- Closes the battery compartment inside the left track loop of a small outdoor robot, and comes off in the field to change the pack.
- Datum: y rearward from the robot's zero line, z up from the ground.
- Compartment rim: y -40 to 150, z 98 to 212, with its lower front corner cut away on a 78.5 mm radius about (-58, 87.5). It has M5 threaded inserts at (-34, 206), (144, 206), (144, 104) and (30, 104).
- A foam pad covers the rim and presses on the 1.7 kg pack. It must be squeezed from 8 to 5 mm, no further. The screws to be used have a 6 mm shoulder, 10 mm long.
- The cover is drawn off sideways past two wheel discs: radius 76.5 about (-58, 87.5) and radius 130 about (285, 141).
- Mud, stones and showers.
- Five a year.

The screws' 10 mm shoulders bottom on the inserts. With 5 mm of squeezed foam under it, the cover therefore has to be 5 mm thick, and nobody can crush the pad by overtightening.

I cut it from 6061 plate by laser, which makes the odd outline free of tooling. The outline follows the compartment's rim. Its lower front corner is cut away on a 78.5 mm radius, so it passes the small wheel's disc with 2 mm to spare. The straight rear edge at y 150 passes the large disc with 5 mm. Corners are rounded to 6 mm.

The four holes are 6.6 mm for the 6 mm shoulders, which allows for the position of inserts in a plastic rim. Eight flutes, 7 mm wide and 2.5 mm deep, are milled into the outer face. They leave 2.5 mm of metal, so the cover stays closed against water. The lower ones start further back, behind the arc. Black anodising finishes it.

The part in CadQuery (millimetres):

```python
"""Left pod cover. x is the brief's y, and y the brief's z; z points outward from the face that lies on the pad."""

import math
import cadquery as cq

BELT_T = 4
CLEAT_H = 7
ROAD_Y, ROAD_R = -58, 76.5
ROAD_Z = ROAD_R + BELT_T + CLEAT_H
POD_Y = (-40, 150)
POD_Z = (98, 212)
POD_ARC = ROAD_R + 2
POD_HOLES = [(-34, 206), (144, 206), (144, 104), (30, 104)]
FLUTE_Y, FLUTE_Z, FLUTE_W, FLUTE_DEPTH = (0.5, 133.5), [113 + 12 * k for k in range(8)], 7, 2.5
COVER_T = 5


def flutes():
    """Both centres of each; the lower ones begin behind the arc."""
    return [((round(max(FLUTE_Y[0], ROAD_Y + math.sqrt(max(0, (POD_ARC + 8) ** 2 - (z - ROAD_Z) ** 2))), 1), z), (FLUTE_Y[1], z)) for z in FLUTE_Z]


cover = (
    cq.Workplane("XY")
    .moveTo(sum(POD_Y) / 2, sum(POD_Z) / 2)
    .rect(POD_Y[1] - POD_Y[0], POD_Z[1] - POD_Z[0])
    .extrude(COVER_T)
    .cut(cq.Workplane("XY").moveTo(ROAD_Y, ROAD_Z).circle(POD_ARC).extrude(COVER_T))
    .edges("|Z")
    .fillet(6)
)

for a, b in flutes():
    flute = (
        cq.Workplane("XY", origin=(0, 0, COVER_T))
        .moveTo((a[0] + b[0]) / 2, a[1])
        .slot2D(b[0] - a[0] + FLUTE_W, FLUTE_W)
        .extrude(-FLUTE_DEPTH)
    )
    cover = cover.cut(flute)

result = (
    cover.faces(">Z")
    .workplane(origin=(0, 0, COVER_T))
    .pushPoints(POD_HOLES)
    .hole(6.6)
)
```
